- Gathers silt round a dredging auger and leads it to a pump inlet at the back.
- Datum: auger axis, 135 above the floor. The auger is 250 in diameter.
- Side plates close the ends, 1040 apart.
- Behind: a flat carrier plate, its front face 185 behind the axis, 700 wide, from 63 below to 99 above. It holds the head's arms and the pump.
- Pump inlet: centred 23 above the axis, opening 76 square with 14 mm corners, four M8 bolts on a 100 square. A stone guard 8 thick covers it from inside.
- Blade: 62 wide, 8 thick, bolted on with M8 every 190 mm, 20 from its rear edge. Its cutting edge should run 3 to 10 above the floor.
- 38 mm stones must not wedge: keep 45 clear of the auger.
- Blade force 2.5 kN, rearward.
- 30 a year.

I make it as one folded sheet of 4 mm S235, 1040 long, so there is no seam inside for silt to catch on. Laser-cutting puts the inlet and bolt holes in the flat blank.

The back is upright, with 171 flat between its bends, enough for the 162 mm carrier plate. Its inner face is 181 behind the axis; less the auger's radius and the stone guard, 48 mm stay clear. Above it three gentle bends of 28, 20 and 17 degrees carry the roof over the auger, to 56 in front of the axis.

At the bottom a 58 mm lip slopes down at 40 degrees. The blade is bolted under it, and its edge comes out 5 above the floor. The blade's 2.5 kN acts 61 below the lower bend: 152 N m over 1040 x 4 mm, or 55 MPa, before the side plates help.

All bends have an inside radius of 8.

CAD program (CadQuery, mm):

```python
"""Hood. x to the right, y forward, z up from the floor; the auger's axis lies at y = 1330, z = 135."""

import math
import cadquery as cq

SIDES = (-1, 1)
CLEARANCE = {3: 3.4, 6: 6.6, 8: 9, 10: 11, 12: 13.5, 14: 15.5}
HOOD_W = 1040
HOOD_T = 4
HOOD_BEND_R = 8
HOOD_Y, HOOD_HEEL_Z = 1149, 66  # inside of the back and its lower bend
HOOD_PANELS = [(177, 90), (40, 62), (50, 42), (200, 25)]  # width and slope, from the heel up
LIP_L, LIP_SLOPE = 58, -40
BLADE_BOLT_AT = 38
BLADE_BOLT_XS = [190 * (k - 2.5) for k in range(6)]
INLET_Z = 158
INLET_BOLT_SQUARE = 100
GUARD_BAR = 6
GUARD_GAP = 35
GUARD_CORNER = 14


def toward(point, length, angle):
    return (point[0] + length * math.cos(math.radians(angle)), point[1] + length * math.sin(math.radians(angle)))


def square_of(side):
    return [(a * side / 2, b * side / 2) for a in SIDES for b in SIDES]


def bent_sheet(inside, headings, thickness, radius, width):
    """A bent sheet, from the corners of its inner face, clockwise, and the headings between them."""
    outside = []
    for point, before, after in zip(inside, headings[:1] + headings, headings + headings[-1:]):
        miter = thickness / math.cos(math.radians((before - after) / 2))
        outside.append(toward(point, miter, (before + after) / 2 + 90))

    sheet = (
        cq.Workplane("YZ", origin=(-width / 2, 0, 0))
        .polyline(inside + outside[::-1])
        .close()
        .extrude(width)
    )
    for corners, r in ((inside, radius), (outside, radius + thickness)):
        for corner in corners[1:-1]:
            sheet = sheet.edges(cq.selectors.NearestToPointSelector((0, *corner))).fillet(r)
    return sheet


HOOD_HEEL = (HOOD_Y, HOOD_HEEL_Z)
HOOD_LINE = [toward(HOOD_HEEL, LIP_L, LIP_SLOPE), HOOD_HEEL]
for width, slope in HOOD_PANELS:
    HOOD_LINE.append(toward(HOOD_LINE[-1], width, slope))
HOOD_HEADINGS = [LIP_SLOPE + 180] + [slope for _, slope in HOOD_PANELS]
LIP = cq.Plane((0, *HOOD_HEEL), (1, 0, 0), (0, *toward((0, 0), 1, LIP_SLOPE + 90)))  # inner face of the lip; y runs to its edge


def inlet_holes():
    return (
        cq.Sketch()
        .rect(2 * GUARD_GAP + GUARD_BAR, 2 * GUARD_GAP + GUARD_BAR)
        .vertices()
        .fillet(GUARD_CORNER)
        .reset()
        .push(square_of(INLET_BOLT_SQUARE))
        .circle(CLEARANCE[8] / 2)
        .reset()
    )


hood = bent_sheet(HOOD_LINE, HOOD_HEADINGS, HOOD_T, HOOD_BEND_R, HOOD_W)
hood = hood.cut(cq.Workplane("XZ", origin=(0, HOOD_Y, INLET_Z)).placeSketch(inlet_holes()).extrude(HOOD_T))
hood = hood.cut(
    cq.Workplane(LIP)
    .pushPoints([(x, BLADE_BOLT_AT) for x in BLADE_BOLT_XS])
    .circle(CLEARANCE[8] / 2)
    .extrude(-HOOD_T)
)

result = hood
```
